- Connects a carton gripper's frame to a robot's tool flange. Every kilogram counts against the payload.
- Datum: the flange's face and centre; x points to its dowel hole.
- Flange: 200 mm across, six M10 threads on a 160 mm circle from 30°, a 10 mm dowel hole at x = 80 mm, whose dowel is pressed into this part. A ring of 99.96 mm diameter stands 5.8 mm out of it and must centre this part.
- Frame: two beams 50 mm wide along x, at y = ±190 mm, with M10 bolts at x = ±140 mm.
- A cable coil hangs below, with six M6 screws on a 210 mm circle from 15°. Its lead needs 65 mm clear in the middle.
- Two air unions M20 × 1.5 at (−145, 98) and (−98, 145).
- Load: up to 2.4 kN on each beam.
- Room: 360 × 480 mm. 400 a year.

All neighbours meet in two parallel planes, so a flat plate is enough. 6061-T6 keeps it light and takes threads. It is laser-cut, drilled and tapped. The centring recess and dowel hole are milled in one set-up, because together they place the gripper.

The plate is 330 × 440 mm, just past the beams. At 20 mm thickness, 2.4 kN on a 110 mm lever from the flange's screws gives about 12 MPa. Strength would allow less, but bending here shows at the cartons further down, and the threads use the depth.

The recess is 100 mm across and 6 mm deep, a little deeper than the ring stands out, so the plate seats on the flange and not on the ring. Inside it an 80 mm hole passes the lead. Two windows of 144 × 60 mm, between the bolts of each beam, save 0.9 kg.

The model, in OpenSCAD:

```openscad
// Adapter plate.

$fn = 96;

CLEARANCE_10 = 11;
LEAD_IN = 0.8;

FLANGE_CIRCLE = 160;
FLANGE_PILOT = [100, 6]; // diameter, depth
ADAPTER = [330, 440];
ADAPTER_T = 20;
FRAME_CORNER = 10;
CROSS_Y = 190;
BEAM_BOLTS_X = 140;
COIL_RING = 350;
COIL_ENDS = [146, 124];
COIL_THREAD = 20;
CAGE_RING = 210;
CAGE_THREAD = 6;
DOWEL = [10, 12]; // diameter, depth
ADAPTER_BORE = 80;
ADAPTER_WINDOW = [144, 60];
WINDOW_Y = 170;
WINDOW_CORNER = 15;

eps = 1;

// Points evenly spaced on a circle.
function ring(across, count, first = 0) =
    [for (k = [0 : count - 1])
        let (t = first + 360 * k / count)
        across / 2 * [cos(t), sin(t)]];

function grid(wide, high) =
    [for (i = [-1, 1], j = [-1, 1]) [i * wide / 2, j * high / 2]];

module rounded(size, radius) {
    offset(r = radius)
        offset(delta = -radius)
            square(size, center = true);
}

module holes(spots, d) {
    for (p = spots)
        translate(p)
            circle(d = d);
}

module outline() {
    difference() {
        rounded(ADAPTER, FRAME_CORNER);

        for (y = [-WINDOW_Y, WINDOW_Y])
            translate([0, y])
                rounded(ADAPTER_WINDOW, WINDOW_CORNER);

        holes(ring(FLANGE_CIRCLE, 6, 30), CLEARANCE_10);
        holes(grid(2 * BEAM_BOLTS_X, 2 * CROSS_Y), CLEARANCE_10);
        circle(d = ADAPTER_BORE);
        holes([for (a = COIL_ENDS) ring(COIL_RING, 1, a)[0]], COIL_THREAD);
        holes(ring(CAGE_RING, 6, 15), CAGE_THREAD);
    }
}

// Blind hole with a drill point.
module dowel_hole(d, deep) {
    rotate_extrude()
        polygon([[0, -deep - 0.3 * d], [d / 2, -deep], [d / 2, eps], [0, eps]]);
}

// Pilot recess with a lead-in chamfer.
module seat(d, deep) {
    r = d / 2;
    rotate_extrude($fn = 180)
        polygon([
            [0, -deep], [r, -deep], [r, -LEAD_IN],
            [r + LEAD_IN, 0], [r + LEAD_IN, eps], [0, eps]
        ]);
}

difference() {
    translate([0, 0, -ADAPTER_T])
        linear_extrude(ADAPTER_T)
            outline();

    translate([FLANGE_CIRCLE / 2, 0, 0])
        dowel_hole(DOWEL[0], DOWEL[1]);

    seat(FLANGE_PILOT[0], FLANGE_PILOT[1]);
}
```
